Ejector plates in an injection mould need a solid stop at the end of their forward stroke. Four blocks on top of the plates provide it by meeting the flat steel underside of the block above.

1. At rest, the gap between the top of the plates and that underside is 51 mm.
2. The stroke must be at least 35 mm. Beyond 45 mm other pieces would collide.
3. An M6 × 16 cap screw from above goes into a threaded hole in the upper plate, and needs at least 9 mm of thread. Its head must not touch the surface that the block strikes.
4. The rods push off-centre with 50 kN, so one block can take 30 kN on every stroke, at 100 mm/s.

With four to a mould, the year's need is 400.

A block 11 mm high turns the 51 mm gap into a 40 mm stroke, which is 5 mm over the least and 5 mm short of a collision.

The shape is a plain disc of 30 mm diameter, turned from C45 bar with faced ends. The screw head sits in a counterbore 11 mm wide and 7 mm deep, 1 mm below the striking face. That leaves 4 mm under the head, and 12 mm of the screw goes into the plate.

With the counterbore and the 1 mm chamfer taken off, about 520 mm² strikes the block above. At 30 kN that is 58 MPa, well inside what unhardened C45 will stand. The screw carries none of this load. It only keeps the disc from wandering.

Being round, the block needs no lining up when it is fitted.

The model, in FreeCAD:

```python
"""Limit block."""

import FreeCAD as App
import Part
from FreeCAD import Vector

BOTTOM_T = 30
SPACER_H = 105
PACK_T = 25
DIRT_GAP = 4
EJECT_STROKE = 40
MOVING_Z = BOTTOM_T + SPACER_H
EJECTOR_Z = BOTTOM_T + DIRT_GAP
RETAINER_Z = EJECTOR_Z + PACK_T
CAP_HOLE = {6: (6.6, 11, 7), 10: (11, 18, 11), 12: (13.5, 20, 13), 16: (17.5, 26, 17)}  # hole, counterbore, its depth
BREAK = 1
LIMIT_D = 30
LIMIT_SCREW = (6, 16)
LIMIT_H = MOVING_Z - RETAINER_Z - PACK_T - EJECT_STROKE


def sunk(part, d, depth, z):
    return part.cut(Part.makeCylinder(d / 2, depth, Vector(0, 0, z - depth)))


def cap_hole(part, size, length, z):
    hole, recess, depth = CAP_HOLE[size]
    part = sunk(part, hole, length, z)
    return sunk(part, recess, depth, z)


def rims(part):
    return [edge for edge in part.Edges if isinstance(edge.Curve, Part.Circle)]


part = Part.makeCylinder(LIMIT_D / 2, LIMIT_H)
part = part.makeChamfer(BREAK, rims(part))
part = cap_hole(part, LIMIT_SCREW[0], LIMIT_H, LIMIT_H)

result = part
Part.show(result)
```
